One sliding box of a telescopic way cover needs a rear wall that carries it along the guideways.

Datum: the plane of the way tops, on the centreline. The ways' outer flanks are at ±125 mm. Their undersides, at -45 mm, overhang the base from ±109 mm outward. The box is an upturned U of 2 mm stainless steel, ±154 mm outside, from -54 to +66 mm. The next larger box, inside ±157 and +73 mm, drags this one by a cross strip whose lower edge is at +68 mm. A bearing bracket with a round top, ±38 mm wide and +39 mm high, must pass through. Brass shoes that run on the ways are riveted on at ±95 and ±127 mm, +9 mm, with 3 mm rivets. Rubber bumpers push at ±99 mm, +26 mm. Forces stay in the tens of newtons; coolant and chips. 200 a year.

One flat plate can do it all, so I laser-cut it from 3 mm stainless 430, which resists coolant and welds to the box.

The upper rim stands 5 mm above the box, at +71 mm. It overlaps the larger box's strip by 3 mm and stays 2 mm under that box's roof. At the sides the rim stands out 1.5 mm, leaving 1.5 mm of play.

An opening ±44 mm wide and 44 mm high lets the bearing bracket through with at least 5 mm to spare. Beside it the plate stays 2 mm above the ways and 1 mm off their flanks, so only the brass shoes touch them.

Below, each side turns inward to ±113 mm, 0.5 mm under the way. These hooks keep the box from lifting when chips jam it. Four 3.1 mm holes take the shoes' rivets.

The model, in CadQuery:

```python
"""Cover wall B. The rear wall of a sliding box: it hooks under the ways, and its raised rim is what the larger box's catch strip pulls on.

It is drawn flat: y is the height, counted from the base's underside, so the way tops lie at y = 195; z runs through the plate."""

import cadquery as cq

SIDES = (-1, 1)
WAY_Z = 195
WAY_H = 45
WAY_Y = 125
WAY_UNDER_Z = WAY_Z - WAY_H
LINER_T = 2
SLIDE_Z = WAY_Z + LINER_T
SCREW_Z = WAY_Z
COVER_LOW_Z = 141
COVER_YS = [159 - 5 * k for k in range(5)]
COVER_ZS = [270 - 9 * k for k in range(5)]
WALL_T = 3
WALL_RISE = 5
WALL_SIDE = 1.5
ARCH_R = 44
HOOK_Y = 113
SHOE_RIVETS = ((-30, 9), (2, 9))
RIVET_D = 3


def plate(points, thickness):
    """A plate through corners (u, v) or (u, v, radius)."""
    body = cq.Workplane("XY").polyline([p[:2] for p in points]).close().extrude(thickness)
    for p in points:
        if len(p) > 2 and p[2]:
            corner = cq.selectors.NearestToPointSelector((*p[:2], thickness / 2))
            body = body.edges("|Z").edges(corner).fillet(p[2])
    return body


def both_sides(half):
    return half + [(-p[0], *p[1:]) for p in reversed(half) if p[0]]


k = 1

y, top, roof = COVER_YS[k] + WALL_SIDE, COVER_ZS[k] + WALL_RISE, min(SCREW_Z + ARCH_R, COVER_ZS[k] - 6)
right = [(ARCH_R, roof, 20), (ARCH_R, SLIDE_Z, 2), (WAY_Y + 1, SLIDE_Z), (WAY_Y + 1, WAY_UNDER_Z - 0.5), (HOOK_Y, WAY_UNDER_Z - 0.5, 1), (HOOK_Y, COVER_LOW_Z, 1), (y, COVER_LOW_Z, 1), (y, top, 4)]
wall = (
    plate(both_sides(right), WALL_T)
    .faces(">Z")
    .workplane(origin=(0, 0, 0))
    .pushPoints([(s * (WAY_Y + u), WAY_Z + v) for s in SIDES for u, v in SHOE_RIVETS])
    .hole(RIVET_D + 0.1)
)

result = wall
```
